Please design the part that carries the motor of a robot arm's first axis inside its base. All positions are in millimetres from that vertical axis, with x forward.

- Four cast posts, 16 mm across, point down and end in one level face. Each has an M4 thread, at x = -22 and 18, y = ±42.
- The motor hangs 59.8 mm behind the axis with its shaft up. It has a 60 mm square flange, a 50 mm pilot 2.5 mm high, and four clearance holes for M4 on a 70 mm circle, at 45° to x. It weighs 1.6 kg.
- A belt, whose lower edge runs 3 mm above the level of the posts' ends, pulls it toward the axis with up to about 300 N. To tension the belt, the motor must move 1.5 mm either way along x.
- A cable tube, 24 mm across, passes down the axis. The drive's hollow shaft, 32 mm across, turns round it and ends 1 mm above the level of the posts' ends.
- A cable bracket hangs below by two M4 screws, at x = 37, y = -17 and -27.

The place is dry and closed. 1,500 a year.

The posts end in one level face and the motor's flange is flat, so a flat plate between them does the job: 4 mm S235, laser cut, tapped and zinc plated. The belt runs close above the plate and pulls along it, the way it is stiffest.

Motor and plate slide together. At the posts the plate has slots 4.5 mm wide with 3 mm between their end centres, which gives the ±1.5 mm asked for. A 50.2 mm hole centres the motor's pilot. The motor's flange has clearance holes, so the plate takes the M4 threads and needs no nuts on the belt's side.

The hole on the axis is 40 mm wide. It leaves 8 mm round the cable tube, far more than the plate slides, and its edge stays at least 20 - 16 - 1.5 = 2.5 mm outside the hollow shaft that turns just above, wherever the plate is slid. Between the two large holes 59.8 - 25.1 - 20 = 14.7 mm of steel remains.

The outline is a band round the motor's screws and the bracket's, crossed by a wider one over the posts, with at least 6.5 mm from the outer screw centres to the edge. Two more M4 threads take the cable bracket.

The part in CadQuery (millimetres):

```python
"""J1 motor plate."""

import math
import cadquery as cq

RUNNING_GAP = 0.1
SCREW_D = 4
SCREW_CLEARANCE = 4.5
MOTOR_PILOT_D = 50
MOTOR_BOLT_CIRCLE = 70
J1_SHAFT_D = 32
BELT_PITCH = 5
BELT_LENGTH = 255
J1_PULLEY_TEETH = 30
J1_MOTOR_PULLEY_TEETH = 24
LARGE_PLATE_T = 4
LARGE_SLOT = 3
LARGE_EAR = 6.5
J1_POSTS = ((-22, 42), (18, 42), (18, -42), (-22, -42))
BRACKET_X = 37
BRACKET_SCREWS = ((BRACKET_X, -17), (BRACKET_X, -27))


def pitch_radius(teeth):
    return teeth * BELT_PITCH / math.tau


def centres(length, driven, driver):
    free = length - math.pi * (pitch_radius(driven) + pitch_radius(driver))
    return (free + math.sqrt(free**2 - 8 * (pitch_radius(driven) - pitch_radius(driver)) ** 2)) / 4


motor_x = -centres(BELT_LENGTH, J1_PULLEY_TEETH, J1_MOTOR_PULLEY_TEETH)
bolt = MOTOR_BOLT_CIRCLE / 2 * math.cos(math.radians(45))
motor_screws = [(motor_x + x, y) for x, y in ((bolt, bolt), (-bolt, bolt), (-bolt, -bolt), (bolt, -bolt))]
bracket_y = abs(BRACKET_SCREWS[-1][1])

# from the motor's far screws to the bracket
arm = (
    cq.Workplane("XY")
    .polyline([(motor_x - bolt, -bolt), (BRACKET_X, -bracket_y), (BRACKET_X, bracket_y), (motor_x - bolt, bolt)])
    .close()
    .offset2D(LARGE_EAR)
    .extrude(LARGE_PLATE_T)
)

# around the slots for the posts
ears = (
    cq.Workplane("XY")
    .polyline([
        (J1_POSTS[3][0] - LARGE_SLOT, J1_POSTS[3][1]),
        (J1_POSTS[2][0] + LARGE_SLOT, J1_POSTS[2][1]),
        (J1_POSTS[1][0] + LARGE_SLOT, J1_POSTS[1][1]),
        (J1_POSTS[0][0] - LARGE_SLOT, J1_POSTS[0][1]),
    ])
    .close()
    .offset2D(LARGE_EAR)
    .extrude(LARGE_PLATE_T)
)

result = (
    arm.union(ears)
    .faces(">Z")
    .workplane(origin=(0, 0, 0))
    .tag("top")
    .hole(J1_SHAFT_D + 2 * (LARGE_SLOT + 1))
    .workplaneFromTagged("top")
    .pushPoints([(motor_x, 0)])
    .hole(MOTOR_PILOT_D + 2 * RUNNING_GAP)
    .workplaneFromTagged("top")
    .pushPoints(J1_POSTS)
    .slot2D(LARGE_SLOT + SCREW_CLEARANCE, SCREW_CLEARANCE)
    .cutThruAll()
    .workplaneFromTagged("top")
    .pushPoints([*motor_screws, *BRACKET_SCREWS])
    .hole(SCREW_D)
)
```
